A pine drawer front, curved to a 2,279 mm radius and 968.5 mm wide, needs a show face that matches polished cherry furniture; there are 80 a year. Heights count from the drawer's runner level and widths from its centreline: the core reaches from -16 to 231 mm, the key's axis is at 121 mm over a keyway 7 mm round with a 5 mm slot going 14.5 mm down, two M4 pull posts pass radially at ±295 mm and 107.5 mm up, and 1.4 mm nails for the keyhole plate go in at ±21.5 mm and 113 mm up. The core's grain runs along its width, and moisture in the room swings from 7 to 12%.

Cherry veneer 1 mm thick gives the face without a bent solid board. Leaves with upright grain are jointed side by side into a sheet of about 976 x 247 mm. They bend across their grain, and at this radius the surface strain is only 1 / (2 × 2,280) = 0.02%, so the sheet goes on flat and cold and the press closes it onto the core.

The keyway and the 4.5 mm post holes continue those of the core. The nail holes are 1.5 mm, wider than the nails, so that driving them does not split the thin leaf along its grain.

The upright grain has a price: the core swells in height while the veneer hardly does. Whether the front cups or the face checks over a heating season is still to be tested.

The part in CadQuery (millimetres):

```python
"""Bow veneer. Leaves with upright grain, jointed side by side and pressed onto the core."""

from math import asin, degrees
import cadquery as cq

OPENING_X = 485
PITCH = 252
FRAME_T = 18
HANDS = (-1, 1)
BOW_R = 2280
GAP = 2
FRONT_T = 22
VENEER = 1
LAND_Y = 49
PLAY = 1.5
HEADROOM = 3
DEEP_H, INNER_R, CORE_R, LIP_H = PITCH - FRAME_T - HEADROOM, BOW_R - FRONT_T, BOW_R - VENEER, FRAME_T - GAP
DEEP_X = OPENING_X - PLAY / 2
PULL_X = 295
POST_L = 27
POST_HOLE = 4.5
KEYHOLE_D = 7
KEY_UP = 8
NAIL_X = 21.5
NAIL_HOLE = 1.5
NAIL_DEEP = 12
DEEP_BACKSET = 110
KEYWAY_W = 5
KEYWAY_DOWN = 12
DEEP_KEY_Z = DEEP_H - DEEP_BACKSET


def keyway(depth):
    """The keyhole in the wood, from the key's axis."""
    plane = cq.Workplane("XZ", origin=(0, 0, DEEP_KEY_Z))
    hole = plane.circle(KEYHOLE_D / 2).extrude(depth)
    slot = (
        plane.center(0, -KEYWAY_DOWN / 2)
        .slot2D(KEYWAY_DOWN + KEYWAY_W, KEYWAY_W, 90)
        .extrude(depth)
    )
    return hole.union(slot)


def bow_layer(outer, inner):
    """A layer of the bow, between two radii."""
    front = INNER_R - outer - 1
    blank = (
        cq.Workplane("XY", origin=(0, front, -LIP_H))
        .box(2 * DEEP_X, LAND_Y - front, DEEP_H + LIP_H, centered=(True, False, False))
    )
    return (
        cq.Workplane("XY", origin=(0, INNER_R, -LIP_H))
        .circle(outer)
        .circle(inner)
        .extrude(DEEP_H + LIP_H)
        .intersect(blank)
    )


veneer = bow_layer(BOW_R, CORE_R).cut(keyway(FRONT_T + VENEER))

post_hole = (
    cq.Workplane("XZ", origin=(0, -FRONT_T, (DEEP_H - LIP_H) / 2))
    .circle(POST_HOLE / 2)
    .extrude(POST_L, both=True)
)
for hand in HANDS:
    veneer = veneer.cut(
        post_hole.rotate((0, INNER_R, 0), (0, INNER_R, 1), hand * degrees(asin(PULL_X / BOW_R)))
    )

nail_holes = (
    cq.Workplane("XZ", origin=(0, -FRONT_T, DEEP_KEY_Z - KEY_UP))
    .pushPoints([(hand * NAIL_X, 0) for hand in HANDS])
    .circle(NAIL_HOLE / 2)
    .extrude(NAIL_DEEP, both=True)
)
veneer = veneer.cut(nail_holes)

result = veneer
```
